- One half of a walking robot's thigh, housing two servos; it suits both legs.
- Datum: hip axis on the seam; x toward the knee, y forward, this half below z 0, mm.
- Servos: 10.2 behind the axis, 35 ahead, 24.7 wide, 35 thick; 20 mm horns. Steps at z ±14.5 have M2 threads 31.5 ahead, ±8.2 aside, in conical sockets 4.8 wide, 1.5 deep, flanks 10°. One at (0, 0) points along x; one at (63, 0) is turned 105° toward y. Each reacts with 2.2 N m, shared with the other half.
- Other half: tapped 5 mm bosses at (45, −10) and (42.5, 9), ending at z +9.
- Ribbons 1 x 5 sweep out on the seam: 105° to 235° round the hip axis, −100° to 35° round the knee's. Grip them at (11, 15.2, −7) and beside the knee servo's nose.
- Knee cap pegs: 2.9, on the seam in the front wall, x 43 and 58.
- Forks: z −20.5. The hip fork's crossbar is a channel open toward the thigh: rims at x −18.3, 23.4 to each side, floor at x −22.3. The thigh swings 60° each way.
- 4,000 a year.

The knee servo points forward and gives the thigh its bulge. The front wall slopes at 13°, close to the servo's 15° tilt, and reaches y 41.4. Hip end and back of the knee are rounded at about 17.5 and 18 mm, so they turn inside the forks. The front of the hip end stands further out: with the leg 60° forward it reaches 20 mm from the axis, 1.7 past the crossbar's rims, and dips into its hollow about 2 short of the floor.

It is a PC-ABS half shell with 2 mm walls, 19.6 deep: half a servo, 0.1 of play and the wall. Ribs, posts and tubes all stand along z for a straight pull.

- Cones on the posts enter the servos' sockets. At 2.2 N m each takes 67 N, about 11 MPa, so the screws only clamp.
- Servo and housing screws all enter from this half. Two tubes reach z 10.2 and fit 1.2 over the other half's bosses.
- Slots round both ends, 5.5 deep from the seam, let the ribbons sweep. Ribs with 0.8 slits grip them, so no pull reaches the plugs.
- Half-round notches in the front rim take the cap's pegs.

The part in CadQuery (millimetres):

```python
"""Thigh cover."""

import math
import cadquery as cq

WALL = 2
DRAFT = 1
RIB_DRAFT = 0.6
RIB = 1.2
BOSS_D, TUBE_D, SINK_D, SOCKET = 5, 7.4, 4.8, 1.2  # a tapped boss enters the foot of the tube that takes the screw's head
TAP_CLEAR = 2.5  # for tapping screws 2.2
LINK_JOINT = 9
SERVO_W = 24.7
SERVO_T = 35
LAND_Z = 14.5
LAND_HOLES = [(31.5, -8.2), (31.5, 8.2)]
SPIGOT_D, SPIGOT_H, SPIGOT_FLANK = 4.8, 1.3, 10  # the housing's tapered spigots stand in a socket round each hole: 11 MPa at the peak torque
HORN_D = 20
HOUSING = 19.6  # half thickness of a link that holds servos
THIGH = 63
KNEE_SERVO_TURN = 105
FLEX_W = 5
CLAMP_SLIT, CLAMP_T = 0.8, 1.6  # a slit in a rib squeezes it by a fifth
SERVO_CLAMP = (2.5, 14.9, 136)  # where it is gripped beside a servo's nose, and its heading there
SCOOP_DEPTH = 0.6
THIGH_PROFILE = [(-17.5, -17.5, 17.5), (81, -18.5, 18), (81, 12, 25), (72, 42.5, 6), (25, 31.5, 60), (-17.5, 15, 17)]
THIGH_CROWN = [0, 0, 0, 3, 5, 0]  # how far each corner falls away toward the sides
THIGH_FACET, THIGH_NOTCH = (2.4, 45), [(11, 19.5, 0.6), (11, 28, 0.6), (25, 25, 0.6)]  # between front and side: its reach on the side, its slope
THIGH_SCREWS, HIP_CLAMP = [(45, -10), (42.5, 9)], (11, 15.2, -7)
KNEE_PEGS = [43, 58]
SLOT_W = 11  # the ribbons pass through a slot part of the way round each end; half of this width lies in each half of the thigh


def lean(height, draft):
    return abs(height) * math.tan(math.radians(draft))


def rect(x0, x1, y0, y1, r=0):
    return [(x0, y0, r), (x1, y0, r), (x1, y1, r), (x0, y1, r)]


def centred(length, width):
    return rect(-length / 2, length / 2, -width / 2, width / 2)


def polar(r, angle):
    return r * math.cos(math.radians(angle)), r * math.sin(math.radians(angle))


def outline(corners, inset=0, z=0):
    """The closed wire round the corners, moved in by inset, at height z."""
    if sum(a[0] * b[1] - a[1] * b[0] for a, b in zip(corners, corners[1:] + corners[:1])) < 0:
        corners = corners[::-1]
    points, arcs, edges = [cq.Vector(x, y, z) for x, y, _ in corners], [], []
    for k, p in enumerate(points):
        a, b = (p - points[k - 1]).normalized(), (points[(k + 1) % len(points)] - p).normalized()
        turn = math.atan2(a.cross(b).z, a.dot(b))
        p = p + cq.Vector(-a.y - b.y, a.x + b.x, 0) * (inset / (1 + a.dot(b)))
        r = corners[k][2] and max(corners[k][2] - inset * math.copysign(1, turn), 0.3)
        run = r * math.tan(abs(turn) / 2)
        arcs.append((p - a * run, p + (b - a).normalized() * (math.hypot(r, run) - r), p + b * run))
    for before, (start, middle, end) in zip(arcs[-1:] + arcs, arcs):
        if (start - before[2]).Length > 1e-5:
            edges.append(cq.Edge.makeLine(before[2], start))
        if (end - start).Length > 1e-5:
            edges.append(cq.Edge.makeThreePointArc(start, middle, end))
    return cq.Wire.assembleEdges(edges)


def prism(corners, z0, z1, inset=0, draft=DRAFT):
    """The outline extruded from z0 to z1, narrowing by the draft."""
    body = cq.Workplane(obj=outline(corners, inset)).toPending().extrude(abs(z1 - z0), taper=draft)
    if z1 < z0:
        body = body.mirror("XY")
    return body.translate((0, 0, z0))


def rod(x, y, d, z0, z1):
    return cq.Workplane("XY", origin=(x, y, min(z0, z1))).circle(d / 2).extrude(abs(z1 - z0))


def post(x, y, d, tip, root, draft=RIB_DRAFT):
    """A boss or core pin, d across at its tip and thicker toward its root."""
    return cq.Workplane(
        obj=cq.Solid.makeCone(
            d / 2, d / 2 + lean(root - tip, draft), abs(root - tip), cq.Vector(x, y, tip), cq.Vector(0, 0, math.copysign(1, root - tip))
        )
    )


def rib(corners, tip, root):
    """A rib or core blade that has this outline at its tip and thickens toward its root."""
    return prism(corners, root, tip, -lean(root - tip, RIB_DRAFT), draft=RIB_DRAFT)


def placed(at, body):
    return cq.Workplane(obj=body.val().moved(at))


def screw_tubes(body, points, top, joint):
    """Tubes from the shell's floor to the joint, sunk from outside for the heads of tapping screws."""
    for x, y in points:
        body = body.union(post(x, y, TUBE_D, joint + SOCKET, 1 - top))
    for x, y in points:
        body = (
            body.cut(post(x, y, SINK_D, joint - WALL, -top - 1))
            .cut(post(x, y, BOSS_D + 0.2, joint, joint + SOCKET + 1))
            .cut(rod(x, y, TAP_CLEAR, joint + 1, joint - 3))
        )
    return body


def spigot(x, y):
    """The cone that enters a servo's land from the side."""
    return post(x, y, SPIGOT_D - 2 * lean(SPIGOT_H, SPIGOT_FLANK), SPIGOT_H - LAND_Z, -LAND_Z - 0.2, SPIGOT_FLANK)


def lead_slit(z=0):
    """Half of the slit that grips a lead which runs along x at the height z."""
    return prism(centred(CLAMP_T + 1, CLAMP_SLIT), z + 1, z - (FLEX_W / 2 + 0.2), -0.04)


def lead_clamp(top, y0, y1, z=0):
    """A rib across the lead from y0 to y1. The ribs of both halves meet on the lead when the housing is closed."""
    return rib(rect(-CLAMP_T / 2, CLAMP_T / 2, y0, y1), z, 1 - top).cut(lead_slit(z))


def servo_seat(body, at, within, top=HOUSING, clamps=()):
    """Where a servo lies flat in a housing: ribs at its sides, and two posts with spigots on its lands, which take its screws.
    On the sides named in clamps, the rib at its nose grips its lead too."""
    flank, (u, v, heading) = SERVO_W / 2 + 0.12, SERVO_CLAMP
    ribs = [
        rib(rect(x - RIB / 2, x + RIB / 2, s * flank, s * (flank + 6.4)), -11, 1 - top)
        for x in (-1.3, 20) for s in (-1, 1) if x > 0 or s not in clamps
    ]
    posts = [post(x, y, 7, -LAND_Z, 1 - top) for x, y in LAND_HOLES]
    nest = rib(centred(20, SERVO_W + 0.1), -top, 1)
    for solid in ribs + posts:
        body = body.union(placed(at, solid).intersect(within))
    for x, y in LAND_HOLES:
        body = body.union(placed(at, spigot(x, y)))
    for s in clamps:
        beside_nose = cq.Location((u, s * v, 0), (0, 0, 1), s * heading)
        clamp = placed(beside_nose, lead_clamp(top, -s * 3.8, s * 4.8)).cut(nest)
        body = body.union(placed(at, clamp))
    for x, y in LAND_HOLES:
        body = body.cut(placed(at, rod(x, y, 2.3, 0, -SERVO_T / 2)))
        body = body.cut(placed(at, post(x, y, 4.5, -LAND_Z - WALL, -top - 1)))
    return body.cut(placed(at, rod(0, 0, HORN_D + 1.4, -10, -top - 1)))


def lead_slot(x, r0, r1, angles, width=SLOT_W):
    """The notch that makes half of a slot round a housing's end, between two angles about the axis at x."""
    a, b = angles
    steps = math.ceil((b - a) / 45)
    corners = [polar(r0, a), *(polar(r1, a + (b - a) * k / steps) for k in range(steps + 1)), polar(r0, b), polar(r0 / 2, (a + b) / 2)]
    return prism([(x + u, v, 0) for u, v in corners], 1, -width / 2, draft=2)


THIGH_SERVOS = [cq.Location(), cq.Location((THIGH, 0, 0), (0, 0, 1), KNEE_SERVO_TURN)]


def thigh_body(inset=0):
    low, high = (-1 if inset > 0 else 0), HOUSING - inset
    wires = [
        outline(
            [(x, y - fall * (z / HOUSING) ** 2, r) for (x, y, r), fall in zip(THIGH_PROFILE, THIGH_CROWN)], inset + lean(z - low, DRAFT), -z
        )
        for z in (low, (low + high) / 2, high)
    ]
    body = cq.Workplane(obj=cq.Solid.makeLoft(wires))
    if inset < WALL:
        body = body.faces("<Z").edges().fillet(2 - inset)
    reach, slope = THIGH_FACET
    a, b = (cq.Vector(x, y - fall - reach, -HOUSING) for (x, y, _), fall in zip(THIGH_PROFILE[3:5], THIGH_CROWN[3:5]))
    across, up = polar(1, slope)
    outward = (b - a).normalized().cross(cq.Vector(0, 0, across)) - cq.Vector(0, 0, up)
    facet = cq.Plane(origin=a - outward * inset, xDir=b - a, normal=outward)
    return body.cut(cq.Workplane(facet).rect(400, 400).extrude(100))


def thigh_notches():
    pegs = [cq.Workplane("XZ", origin=(x, 48, 0)).circle(3.1 / 2).extrude(16) for x in KNEE_PEGS]
    return [lead_slot(0, 13, 30, (105, 235)), lead_slot(THIGH, 13, 30, (-100, 35)), *pegs]


middle = thigh_body(WALL / 2)
half = thigh_body()
half = half.cut(prism(THIGH_NOTCH, -13, -25, draft=0).cut(thigh_body(SCOOP_DEPTH)))
half = half.cut(thigh_body(WALL))
for notch in thigh_notches():
    half = half.cut(notch)
for at, clamps in zip(THIGH_SERVOS, ((), (-1,))):
    half = servo_seat(half, at, middle, clamps=clamps)
x, y, z = HIP_CLAMP
half = half.union(lead_clamp(HOUSING, SERVO_W / 2 + 0.4 - y, 2.2, z).translate((x, y, 0)))
half = screw_tubes(half, THIGH_SCREWS, HOUSING, LINK_JOINT)

result = half
```
